For the floor frame of a scissor lift: the side member, in which a roller runs.

- Datum: the lift's centre line, the floor, and the fixed arm pivot at x = 0.
- Roller: 86 mm diameter, 36 mm wide, axis 49 mm up, middle 599 mm from the centre line. It travels from x = 1823 to 2277 mm and must not lift out.
- Cross members butt on from inside, up to 580 mm from the centre line. The frame runs from x = -210 to 2620.
- A safety bar comes down outside, its inner face at 634 mm.
- Load: 11.5 kN on the roller. Anchor lugs are welded on outside at x = -160, 700, 1710 and 2570 mm.
- For service, a 24 mm upright pin at x = 1980, 602 mm out, must block the roller against 32 kN; it is stowed at x = 2550.
- An M8 earth screw.
- 240 a year.

The roller needs a floor, a roof and a side wall, which is a channel on edge. A cold-formed 100 x 50 x 6 mm section, with parallel flanges, puts its lower flange 6 mm up, exactly under the roller, and leaves 2 mm above it. The hot-rolled UPN 100 of the same size won't do: its flanges taper and lie only some 83 mm apart. Its back lies at 630 mm, clear of the safety bar, and its flange edges at 580 mm meet the cross members.

Sawn to 2830 mm in S235, it sees 11.5 kN x 860 / 4 = 2.5 kN m between anchors, or 74 N/mm². With the roller over the pin's hole at x = 1980 it is 2.1 kN m, but on flanges that have lost 25 mm of their width: 106 N/mm². The lower flange alone would yield under the roller, so it must rest on the floor or on packing along the roller's path.

Two 25 mm holes go through both flanges, one to block the roller and one to stow the pin; the roller crosses the first on the 11 mm of flange left beside it. Held top and bottom, the pin presses each flange with 16 kN over 24 x 6 mm: 111 N/mm². All holes, the back's M8 earth thread too, lie symmetrically, so one part, turned over, serves both sides.

CAD program (OpenSCAD, mm):

```openscad
// Base channel.

$fn = 96;

eps = 0.1;

LIFT_Y = 630;
BASE_X = [-3090, -260];  // all x values here are those from the pivot, less 2880
CHANNEL = [100, 50, 6];
LIFT_EARTH = -400;
SERVICE_PIN = 24;
SERVICE_PIN_Y = 602;
SERVICE_HOLES = [-900, -330];  // in the first hole the pin blocks the roller, in the second it is stowed

// A length of channel along x, lying on its back on z = 0.
module channel(size, length) {
    w = size[0];
    h = size[1];
    wall = size[2];
    rotate([90, 0, 90])
        linear_extrude(length, center = true)
            difference() {
                translate([-w / 2, 0]) square([w, h]);
                translate([-w / 2 + wall, wall]) square([w - 2 * wall, h]);
            }
}

// It lies on its back, with the origin at mid-length, 1205 from the pivot; in place, z points to the lift's centre line.
// Turned over, it serves the other side.
module base_channel() {
    middle = (BASE_X[0] + BASE_X[1]) / 2;
    difference() {
        channel(CHANNEL, BASE_X[1] - BASE_X[0]);
        for (x = SERVICE_HOLES)
            translate([x - middle, 0, LIFT_Y - SERVICE_PIN_Y])
                rotate([90, 0, 0])
                    cylinder(d = SERVICE_PIN + 1, h = CHANNEL[0] + 2 * eps, center = true);
        translate([LIFT_EARTH - middle, 0, -eps])
            cylinder(d = 8, h = CHANNEL[2] + 2 * eps);
    }
}

base_channel();
```
